This cover closes the gear end of a small servo and hangs it in the model. Millimetres: x from the lead end, y from the centreline, z from the underside.

It sits on a 16 × 8.2 body at z 10.2, with 0.84 pegs, 1.6 high, at (15, 3.1) and (1, −3.1). 1.0 screws rise to z 12.5 at (15, −3.1) and (1, 3.1). The model's 1.4 to 1.6 screws stand at x −1.75 and 17.75; its plate lies under z 10.2.

Output axis, x 4.0: 6.7 wheel from z 10.75; 6.48 wheel to z 15.15; 4.5 collar to z 16.2; 3.9 journal above. A lug, radius 3.3 and 24° wide, also ends at z 16.2 and points to the lead end at mid-travel. Stop it between ±90° and ±110°, at 20 mN m.

Pin axis, x 8.3: 6.7 wheel to z 12.85; 3.04 pinion, its boss ending at z 15.45; 0.8 pin to z 16.6, needing support.

Air may be dry or damp. Yearly need: 300,000.

The 6.7 wheels leave 0.75 a side in an 8.2 width, so walls are about 0.6 and the material is injection moulded nylon, which fills them. A room of 3.48 radius keeps about 0.12 round the teeth.

Only the two gear stacks need height. A large and a small tower rise to z 17.0, while the roof stays at 14.4 and slopes down at the far end.

The journal runs in a 3.96 bore; the 0.06 of play allows for nylon shrinking in dry air. A low ring lengthens that bore to 0.85, lead-in included. The pin's seat reaches z 16.8, which would leave 0.2 of roof, so a 0.7 pad covers it.

Two ribs under the ceiling stop the lug at ±98°. They overlap it by 0.8 × 0.97, which gives 9 MPa at 20 mN m.

The mounting ears are 0.6 thick with 1.8 holes. The case screws form their threads in 0.8 pilots, 2.6 deep.

The part in CadQuery (millimetres):

```python
"""Top cover."""

import math
import cadquery as cq

LENGTH, WIDTH = 16.0, 8.2
HIGH_SEAM = 10.2
ROOF = 14.4
TOWER_TOP = 17.0
SLOPE_RUN, SLOPE_FALL = 3.7, 1.3
CORNER_R, EDGE_R, ROOT_R = 0.5, 0.35, 0.15
INSIDE_R = 0.2
WALL = 0.6
DRAFT = 0.5
LEAD_IN = 0.12  # at the mouths of bores
RUN = 0.03  # play of the gears' plain bearings, on the diameter
JOURNAL_PLAY = 0.06  # the output's journal has more, for the cover's nylon bore shrinks in dry air
OUTPUT_X, PIN_X = 4.0, 8.3
TOWER_R, TOWER_BLEND, SMALL_TOWER_R, WAIST_R = 4.2, 1.0, 2.2, 0.25
TOWER_ROOM_R, SMALL_ROOM_R = 3.48, 1.64
RING_D, RING_H = 5.8, 0.25
PAD_FROM, PAD_TO, PAD_W, PAD_H, PAD_CORNER_R, PAD_EDGE_R = 7.1, 9.9, 2.0, 0.7, 0.7, 0.25
GATE_X, DIMPLE_D, DIMPLE_DEPTH, PIP_D = 9.0, 1.1, 0.15, 0.45
CEILING = TOWER_TOP - WALL
EAR_SPAN, EAR_STRAIGHT, EAR_T, EAR_CORNER_R = 23.2, 20.0, 0.6, 0.6
EAR_PITCH, EAR_HOLE = 19.5, 1.8
INSET = 1.0
SCREWS = [(LENGTH - INSET, INSET - WIDTH / 2), (INSET, WIDTH / 2 - INSET)]
PEGS = [(x, -y) for x, y in SCREWS]
SCREW_PILOT = 0.8
PILOT_DEPTH = 2.6
PILOT_POINT = 0.25
PEG_HOLE = 0.9
POST_R = 1.0
FIRST_FACE, SECOND_FACE, THIRD_FACE, OUTPUT_FACE = 0.5, 0.6, 1.2, 2.0
END_FLOAT = 0.2
WHEEL_GAP = 0.3
FIRST_Z = 9.95  # the wheels' undersides
SECOND_Z = FIRST_Z + FIRST_FACE + WHEEL_GAP
THIRD_Z = SECOND_Z + SECOND_FACE + WHEEL_GAP
OUTPUT_Z = THIRD_Z + THIRD_FACE + WHEEL_GAP
THIRD_TOP = OUTPUT_Z + OUTPUT_FACE + WHEEL_GAP
PIN_D = 0.8
PIN_L = 8.0
PIN_Z = 8.6
PIN_BOSS_D = 1.9
SPLINE_D = 3.9
TRAVEL, OVERTRAVEL = 180, 8
LUG_ANGLE = 24
STOP_ANGLE = 20
STOP_R = 2.33
STOP_H = 1.0


def level(z, x=0, y=0):
    return cq.Workplane("XY", origin=(x, y, z))


def drafted(plan, start, end, angle=DRAFT):
    """A prism from one height to another that narrows on its way."""
    return level(start).placeSketch(plan).extrude(end - start, taper=angle)


def case_outline():
    return cq.Sketch().push([(LENGTH / 2, 0)]).rect(LENGTH, WIDTH).reset().vertices().fillet(CORNER_R).reset()


def room_outline(wall, post):
    """The inside of a case piece, between its four corner posts."""
    reach = 2 * (INSET + post)
    on_walls = "<X or >X or <Y or >Y"
    return (
        cq.Sketch()
        .push([(LENGTH / 2, 0)])
        .rect(LENGTH - 2 * wall, WIDTH - reach)
        .rect(LENGTH - reach, WIDTH - 2 * wall)
        .reset()
        .clean()
        .vertices(f"not ({on_walls})")
        .fillet(post)
        .reset()
        .vertices(on_walls)
        .fillet(INSIDE_R)
        .reset()
    )


def slope_cut(drop):
    """All that lies above the roof's slope, lowered by drop."""
    start, rate = LENGTH - SLOPE_RUN, SLOPE_FALL / SLOPE_RUN
    return (
        cq.Workplane("XZ")
        .polyline([
            (start - 1, ROOF - drop + rate),
            (LENGTH + 1, ROOF - drop - SLOPE_FALL - rate),
            (LENGTH + 1, ROOF - drop + rate),
        ])
        .close()
        .extrude(WIDTH, both=True)
    )


def roof_rim(part):
    """The edges round the flat and the sloped roof, without the ridge between them."""
    ridge = LENGTH - SLOPE_RUN
    return (
        part.faces()
        .filter(lambda face: face.normalAt().z > 0.5)
        .edges()
        .filter(lambda edge: abs(edge.Center().x - ridge) > 0.01)
    )


def sector(inner, outer, middle, angle):
    """A stop under the ceiling, about the output's axis."""

    def at(radius, degrees):
        return radius * math.cos(math.radians(degrees)), radius * math.sin(math.radians(degrees))

    start, end = middle - angle / 2, middle + angle / 2
    return (
        level(CEILING, OUTPUT_X)
        .moveTo(*at(inner, start))
        .lineTo(*at(outer, start))
        .threePointArc(at(outer, middle), at(outer, end))
        .lineTo(*at(inner, end))
        .threePointArc(at(inner, middle), at(inner, start))
        .close()
        .extrude(-STOP_H)
    )


def cone(bottom, top, height, x, y, z):
    return cq.Solid.makeCone(bottom, top, height, cq.Vector(x, y, z))


def mouth(diameter, x, y, z):
    """Lead-in of a bore that runs up from the given place."""
    return cone(diameter / 2 + LEAD_IN, diameter / 2 - LEAD_IN, 2 * LEAD_IN, x, y, z)


stop_at = 180 - TRAVEL / 2 - OVERTRAVEL - (LUG_ANGLE + STOP_ANGLE) / 2

plan = (
    cq.Sketch()
    .push([(OUTPUT_X, 0)])
    .circle(TOWER_R)
    .push([(LENGTH / 2, 0)])
    .rect(LENGTH, WIDTH, mode="i")
    .reset()
    .vertices(cq.selectors.BoxSelector((-1, -WIDTH, -1), (PIN_X - 1, WIDTH, 1)))
    .fillet(TOWER_BLEND)
    .push([(PIN_X, 0)])
    .circle(SMALL_TOWER_R)
    .reset()
    .clean()
    .vertices(cq.selectors.BoxSelector((PIN_X - 1, -WIDTH, -1), (PIN_X, WIDTH, 1)))
    .fillet(WAIST_R)
    .reset()
)
towers = drafted(plan, HIGH_SEAM, TOWER_TOP).faces(">Z").edges().fillet(EDGE_R)

# blends into the flat of the roof
tower_feet = (
    cq.Workplane(obj=cone(TOWER_R + ROOT_R, TOWER_R - ROOT_R, 2 * ROOT_R, OUTPUT_X, 0, ROOF))
    .union(cone(SMALL_TOWER_R + ROOT_R, SMALL_TOWER_R - ROOT_R, 2 * ROOT_R, PIN_X, 0, ROOF))
    .intersect(
        level(ROOF, LENGTH / 2).box(
            LENGTH - 2 * CORNER_R, WIDTH - 2 * CORNER_R, WALL, centered=(True, True, False)
        )
    )
)

left, right = (LENGTH - EAR_STRAIGHT) / 2, (LENGTH + EAR_STRAIGHT) / 2
plate = (
    cq.Workplane("XY")
    .moveTo(left, -WIDTH / 2)
    .lineTo(right, -WIDTH / 2)
    .threePointArc(((LENGTH + EAR_SPAN) / 2, 0), (right, WIDTH / 2))
    .lineTo(left, WIDTH / 2)
    .threePointArc(((LENGTH - EAR_SPAN) / 2, 0), (left, -WIDTH / 2))
    .close()
)
ears = (
    drafted(cq.Sketch().face(plate.val()).vertices().fillet(EAR_CORNER_R).reset(), HIGH_SEAM, HIGH_SEAM + EAR_T)
    .faces(">Z")
    .edges()
    .fillet(ROOT_R)
    .cut(level(HIGH_SEAM, LENGTH / 2).rarray(EAR_PITCH, 1, 2, 1).circle(EAR_HOLE / 2).extrude(EAR_T))
)

hollow = drafted(room_outline(WALL, POST_R), HIGH_SEAM, ROOF - WALL).cut(slope_cut(WALL))
hollow = (
    roof_rim(hollow)
    .fillet(ROOT_R)
    .union(level(HIGH_SEAM, OUTPUT_X).circle(TOWER_ROOM_R).extrude(CEILING - HIGH_SEAM, taper=1.5 * DRAFT))
    .union(level(ROOF - WALL, PIN_X).circle(SMALL_ROOM_R).extrude(TOWER_TOP - ROOF))
)
# two ribs stop the output's lug just past its travel
for side in (-1, 1):
    hollow = hollow.cut(sector(STOP_R, TOWER_ROOM_R, side * stop_at, STOP_ANGLE))

cover = drafted(case_outline(), HIGH_SEAM, ROOF).cut(slope_cut(0))
cover = roof_rim(cover).fillet(EDGE_R).union(towers).union(tower_feet).union(ears)

# blends at the ears' roots
for x, way in ((0, -1), (LENGTH, 1)):
    cover = cover.union(
        cq.Workplane("XZ")
        .polyline([
            (x - way * ROOT_R, HIGH_SEAM + EAR_T),
            (x + way * ROOT_R, HIGH_SEAM + EAR_T),
            (x - way * ROOT_R, HIGH_SEAM + EAR_T + 2 * ROOT_R),
        ])
        .close()
        .extrude(WIDTH / 2 - CORNER_R, both=True)
    )

# ring round the output
ring = level(TOWER_TOP, OUTPUT_X).circle(RING_D / 2).extrude(RING_H).faces(">Z").edges().fillet(ROOT_R)
cover = cover.union(ring)

# pad over the gear pin, with the gate's dimple
pad = (
    cq.Workplane("XY")
    .moveTo(PAD_FROM, -PAD_W / 2)
    .lineTo(PAD_TO - PAD_W / 2, -PAD_W / 2)
    .threePointArc((PAD_TO, 0), (PAD_TO - PAD_W / 2, PAD_W / 2))
    .lineTo(PAD_FROM, PAD_W / 2)
    .close()
)
pad = (
    drafted(
        cq.Sketch().face(pad.val()).vertices("<X").fillet(PAD_CORNER_R).reset(),
        TOWER_TOP,
        TOWER_TOP + PAD_H,
        4 * DRAFT,
    )
    .faces(">Z")
    .edges()
    .fillet(PAD_EDGE_R)
)
dimple_z = TOWER_TOP + PAD_H - DIMPLE_DEPTH
cover = (
    cover.union(pad)
    .cut(cone(DIMPLE_D / 2 - DIMPLE_DEPTH, DIMPLE_D / 2, DIMPLE_DEPTH, GATE_X, 0, dimple_z))
    .union(level(dimple_z, GATE_X).circle(PIP_D / 2).extrude(DIMPLE_DEPTH))
    .cut(hollow)
)

# output bearing and the gear pin's seat
seat_z = THIRD_TOP + END_FLOAT
cover = (
    cover.cut(level(CEILING, OUTPUT_X).circle((SPLINE_D + JOURNAL_PLAY) / 2).extrude(WALL + RING_H))
    .cut(mouth(SPLINE_D + JOURNAL_PLAY, OUTPUT_X, 0, CEILING))
    .union(level(seat_z, PIN_X).circle(PIN_BOSS_D / 2).extrude(CEILING - THIRD_TOP))
    .cut(level(seat_z, PIN_X).circle((PIN_D + RUN / 2) / 2).extrude(PIN_Z + PIN_L - THIRD_TOP))
    .cut(mouth(PIN_D, PIN_X, 0, seat_z))
)

# pilots for the screws and holes for the pegs
for places, d in ((SCREWS, SCREW_PILOT), (PEGS, PEG_HOLE)):
    for x, y in places:
        cover = (
            cover.cut(level(HIGH_SEAM, x, y).circle(d / 2).extrude(PILOT_DEPTH))
            .cut(mouth(d, x, y, HIGH_SEAM))
            .cut(cone(d / 2, LEAD_IN, PILOT_POINT, x, y, HIGH_SEAM + PILOT_DEPTH))
        )

result = cover
```
